- Main half of a small rover's dustproof drive core. Two a year.
- Datum: mid-axle; x along it, y rearward, z up, mm.
- Lid meets it at y -9.3 on 1.2 O-ring cord: M2 at (±70.5, ±12), 2 mm dowels at (±70.5, 7.8).
- Two motors, 13 x 50, axis y 10.5, x ±3 to ±53, in foam.
- M2 screws in the bay, all at z ±10.7. On y 7: motor plates (25.94 wide, x ±50.5, stopped at ±55.5, 2,600 N each in a fall) and brackets (x ±19.5, ±30.5). On y 3.2: board (x 0 above, ±5.2 below). On y -5: cell holders (x ±12).
- Ends at x ±74: 14.98 bearing spigots, M2 at z ±10.7, 3,800 N; 4 mm pins at y 10.5, in epoxy.
- Rear: tail, M3 at (±9, ±11.2), 300 N; antennas, M3 at (±60, 11.2), each meeting a 2.45 mm contact cartridge glued in from y -5; charging lead at (-60, -11.2), to sprung contacts glued on at y -5; 4 mm magnet key at (62.5, -11.7), M4 plunger from the end at x 74.
- Fits a 38.6 bore.

Two a year rules out a casting, and the bearings need true bores in a stiff wall, so I turn and mill this from 6061 bar and anodise it.

It is 38 mm round and 148 long. One 15 mm bore line passes both ends, which keeps the two wheels in line. The end walls are 9 mm thick to hold the spigots.

The bay is 130 x 26 mm and steps down from the front to floors at y -5, 3.2 and 7, so every screw in those floors goes in from the open side. Its 26 mm width centres the motor plates. One round cradle of 13.7 mm serves both motors and leaves 1.65 mm of wall behind them.

The O-ring groove is 0.9 deep for the 1.2 cord, a squeeze of a quarter. Lid screws and dowels stand outside it, so they can't leak. The key's hole is blind, and its magnet works through the 0.8 mm left at the bottom.

CAD program (CadQuery, mm):

```python
"""Rear housing."""

import cadquery as cq

SIDES = (-1, 1)
M2 = (2, 1.6)
M3 = (3, 2.5)
M4 = (4, 3.3)
CORE_D = 38
CORE_END, SPLIT_Y, EDGE_BREAK, LEAD_IN = 74, -9.3, 0.4, 0.3
CORE_R = CORE_D / 2
MODULE = 0.5
PINION_TEETH = 14
GEAR_TEETH = 28
MOTOR_Y = MODULE * (PINION_TEETH + GEAR_TEETH) / 2
MOTOR_X = 53
MOTOR_SHAFT_D = 3
CRADLE_D = 13.7
TRUNNION_SHANK_D = 4
TRUNNION_SHANK_L = 8
BEDDING = 0.2
MOUNT_T = 5
MOUNT_FLANGE_T = 2.5
NOSE_D = 15
NOSE_SCREW_Z = 10.7
BRACKET_X = 25
BRACKET_PITCH = 11
MOUNT_SCREW_X = MOTOR_X - MOUNT_T / 2
BAY_X, BAY_Z, BAY_FLOOR, BAY_CORNER, MILL_CORNER, CRADLE_CORNER = 65, 13, 7, 3.2, 2.2, 3
POST_Y, POST_Z, SHELF_Y, INNER_POST = -5, 8.8, 3.2, (9.5, 14.5)
OUTER_POST = MOTOR_X + MOUNT_FLANGE_T  # the motor plate stops against it
GROOVE_OFFSET = 1.7
GROOVE_W = 1.7
GROOVE_DEPTH = 0.9
SCREW_Z, INTERFACE_SCREW_X = 10.7, 5.2
JOINT_X = 70.5
JOINT_Z = 12
DOWEL_Z = 7.8
DOWEL_DEPTH = 3.5
PORT_X = 60
PORT_Z = 11.2
PORT_Y = 13.2
PORT_SPOT = 5
PORT_D = 3.2
TAIL_SCREW_X = 9
TAIL_SPOT = 6.4
M2_THREAD = 4.6
M2_DRILL = 5.4
M3_THREAD = 7.2
M3_DRILL = 8.2
KEY_HOLE, KEY_HOLE_D, KEY_DEPTH = (62.5, -11.7), 4.1, 17.4  # flat-bottomed, behind a wall of 0.8
PLUNGER_Y, PLUNGER_THREAD, PLUNGER_DRILL = 10, 15.5, 16.7  # tapped on past the key's hole
CUP_POCKET = (4.6, 3, 3.5)  # keeps the solder cups of the charging contacts 0.8 off the metal
CHARGE_DEPTH = PORT_Y - POST_Y - CUP_POCKET[2] + 0.5
DOWEL_D = 2
DOWEL_DRILL = 1.9
REAMER_ROOM = 0.6
BRACKET_HOLES = [(s * (BRACKET_X + k * BRACKET_PITCH / 2), t * SCREW_Z) for s in SIDES for k in SIDES for t in SIDES]
MOUNT_HOLES = [(s * MOUNT_SCREW_X, t * SCREW_Z) for s in SIDES for t in SIDES]
HOLDER_HOLES = [(s * sum(INNER_POST) / 2, t * SCREW_Z) for s in SIDES for t in SIDES]
INTERFACE_HOLES = [(0, SCREW_Z)] + [(s * INTERFACE_SCREW_X, -SCREW_Z) for s in SIDES]  # one above and two below: the board fits one way only
JOINT_HOLES = [(s * JOINT_X, t * JOINT_Z) for s in SIDES for t in SIDES]
DOWEL_HOLES = [(s * JOINT_X, DOWEL_Z) for s in SIDES]  # both above the axle: upside down, the front half stops on them before the boards meet
NOSE_HOLES = [(0, t * NOSE_SCREW_Z) for t in SIDES]
TAIL_HOLES = [(s * TAIL_SCREW_X, t * PORT_Z) for s in SIDES for t in SIDES]
ANTENNA_HOLES = [(s * PORT_X, PORT_Z) for s in SIDES]
CHARGE_HOLE = (-PORT_X, -PORT_Z)


def place(plane, points, tool):
    """The tool, set at each of the points of a workplane."""
    return plane.pushPoints(points).eachpoint(lambda loc: tool.val().moved(loc), True)


def front(y, holes, tool):
    """Tools whose z looks forward, at (x, z) places."""
    return place(cq.Workplane("XZ", origin=(0, y, 0)), holes, tool)


def rear(y, holes, tool):
    """Tools whose z looks toward the tail, at (x, z) places."""
    return place(cq.Workplane("ZX", origin=(0, y, 0)), [(z, x) for x, z in holes], tool)


def outward(side, points, tool):
    """Tools on an end face whose z looks out to that side, at (y, z) places."""
    plane = cq.Plane(origin=(side * CORE_END, 0, 0), xDir=(0, 1, 0), normal=(side, 0, 0))
    return place(cq.Workplane(plane), [(y, side * z) for y, z in points], tool)


def block(xs, ys, zs):
    spans = (xs, ys, zs)
    return cq.Workplane().box(*(abs(b - a) for a, b in spans)).translate(tuple(sum(span) / 2 for span in spans))


def turned(*profile):
    """A cutter with its mouth at z = 0, from (radius, z) points."""
    return cq.Workplane("XZ").polyline([(0, 0), *profile]).close().revolve(360, (0, 0, 0), (0, 1, 0))


def bore(d, depth):
    return turned((d / 2, 0), (d / 2, -depth), (0, -depth))


def drilled(d, depth):
    return turned((d / 2, 0), (d / 2, -depth), (0, -depth - 0.18 * d))


def tapped(d, core, thread, depth):
    return turned(
        (d / 2, 0),
        (d / 2, -thread),
        (core / 2, -thread),
        (core / 2, -depth),
        (0, -depth - 0.18 * core),
    )


def dowel_hole():
    depth = DOWEL_DEPTH + REAMER_ROOM
    return turned(
        (DOWEL_D / 2 + LEAD_IN, 0),
        (DOWEL_D / 2, -LEAD_IN),
        (DOWEL_D / 2, -DOWEL_DEPTH),
        (DOWEL_DRILL / 2, -DOWEL_DEPTH),
        (DOWEL_DRILL / 2, -depth),
        (0, -depth - 0.18 * DOWEL_DRILL),
    )


def rounded(length, width, corner, y, floor):
    """A rectangle with round corners, from y to the floor."""
    return (
        cq.Workplane("XZ", origin=(0, y, 0))
        .rect(length, width)
        .extrude(y - floor)
        .edges("|Y")
        .fillet(corner)
    )


def make_bay(level, floor):
    """The rear housing's bay: 0 at its mouth, 1 between the posts, 2 behind the board's shelf."""
    if not level:
        return rounded(2 * BAY_X, 2 * BAY_Z, BAY_CORNER, SPLIT_Y, floor)
    ys = (SPLIT_Y, floor)
    bay = block((-BAY_X, BAY_X), ys, (-BAY_Z, BAY_Z))
    for s in SIDES:
        for t in SIDES:
            zs = (t * POST_Z, t * BAY_Z)
            bay = bay.cut(block((s * OUTER_POST, s * BAY_X), ys, zs))
            bay = bay.cut(block((s * INNER_POST[0] * (level == 1), s * INNER_POST[1]), ys, zs))
    return (
        bay.edges("|Y")
        .filter(lambda e: abs(e.Center().z) > POST_Z + 1 or abs(e.Center().x) > BAY_X - 1)
        .fillet(MILL_CORNER)
    )


def round_the_bay(gap):
    return rounded(2 * (BAY_X + gap), 2 * (BAY_Z + gap), BAY_CORNER + gap, SPLIT_Y, SPLIT_Y + GROOVE_DEPTH)


def make_rear_housing():
    housing = (
        cq.Workplane("YZ", origin=(-CORE_END, 0, 0))
        .circle(CORE_R)
        .circle(NOSE_D / 2)
        .extrude(2 * CORE_END)
        .edges("%CIRCLE")
        .chamfer(EDGE_BREAK)
    )
    housing = housing.cut(block((-CORE_END, CORE_END), (-CORE_R, SPLIT_Y), (-CORE_R, CORE_R)))
    for level, floor in enumerate((POST_Y, SHELF_Y, BAY_FLOOR)):
        housing = housing.cut(make_bay(level, floor))

    # lead-in round the mouth
    mouth = cq.selectors.BoxSelector(
        (-BAY_X - 1, SPLIT_Y - 0.1, -BAY_Z - 1), (BAY_X + 1, SPLIT_Y + 0.1, BAY_Z + 1)
    )
    housing = housing.faces("<Y").edges(mouth).chamfer(LEAD_IN)

    # one cradle for both motors
    housing = housing.cut(rounded(2 * BAY_X, CRADLE_D, CRADLE_CORNER, MOTOR_Y, BAY_FLOOR))
    cradle = (
        cq.Workplane("XZ", origin=(0, MOTOR_Y, 0))
        .moveTo(-BAY_X, 0)
        .vLine(CRADLE_D / 2 - CRADLE_CORNER)
        .tangentArcPoint((CRADLE_CORNER, CRADLE_CORNER))
        .hLine(2 * (BAY_X - CRADLE_CORNER))
        .tangentArcPoint((CRADLE_CORNER, -CRADLE_CORNER))
        .vLine(CRADLE_CORNER - CRADLE_D / 2)
        .close()
        .revolve(180, (0, 0, 0), (-1, 0, 0))
    )
    housing = housing.cut(cradle)

    cup_pocket = (
        cq.Workplane("XZ", origin=(0, POST_Y, 0))
        .center(*CHARGE_HOLE)
        .slot2D(*CUP_POCKET[:2])
        .extrude(-CUP_POCKET[2])
    )
    housing = housing.cut(cup_pocket)

    groove = round_the_bay(GROOVE_OFFSET + GROOVE_W / 2).cut(round_the_bay(GROOVE_OFFSET - GROOVE_W / 2))
    housing = housing.cut(groove)

    m2_hole = tapped(*M2, M2_THREAD, M2_DRILL)
    for holes, y in ((BRACKET_HOLES + MOUNT_HOLES, BAY_FLOOR), (INTERFACE_HOLES, SHELF_Y), (HOLDER_HOLES, POST_Y), (JOINT_HOLES, SPLIT_Y)):
        housing = housing.cut(front(y, holes, m2_hole))
    housing = housing.cut(front(SPLIT_Y, DOWEL_HOLES, dowel_hole()))

    for holes, d in (((*TAIL_HOLES, KEY_HOLE), TAIL_SPOT), ((*ANTENNA_HOLES, CHARGE_HOLE), PORT_SPOT)):
        housing = housing.cut(rear(CORE_R, holes, bore(d, CORE_R - PORT_Y)))
    housing = housing.cut(rear(PORT_Y, TAIL_HOLES, tapped(*M3, M3_THREAD, M3_DRILL)))
    housing = housing.cut(rear(PORT_Y, ANTENNA_HOLES, tapped(*M3, M3_THREAD, PORT_Y - POST_Y + 1)))
    housing = housing.cut(rear(PORT_Y, [CHARGE_HOLE], drilled(PORT_D, CHARGE_DEPTH)))
    housing = housing.cut(rear(PORT_Y, [KEY_HOLE], bore(KEY_HOLE_D, KEY_DEPTH)))
    housing = housing.cut(outward(1, [(PLUNGER_Y, KEY_HOLE[1])], tapped(*M4, PLUNGER_THREAD, PLUNGER_DRILL)))

    for s in SIDES:
        housing = housing.cut(outward(s, NOSE_HOLES, m2_hole))
        housing = housing.cut(outward(s, [(MOTOR_Y, 0)], bore(TRUNNION_SHANK_D + 2 * BEDDING, TRUNNION_SHANK_L)))
        housing = housing.cut(outward(s, [(MOTOR_Y, 0)], bore(MOTOR_SHAFT_D + 2 * BEDDING, CORE_END - BAY_X)))
    return housing


result = make_rear_housing()
```
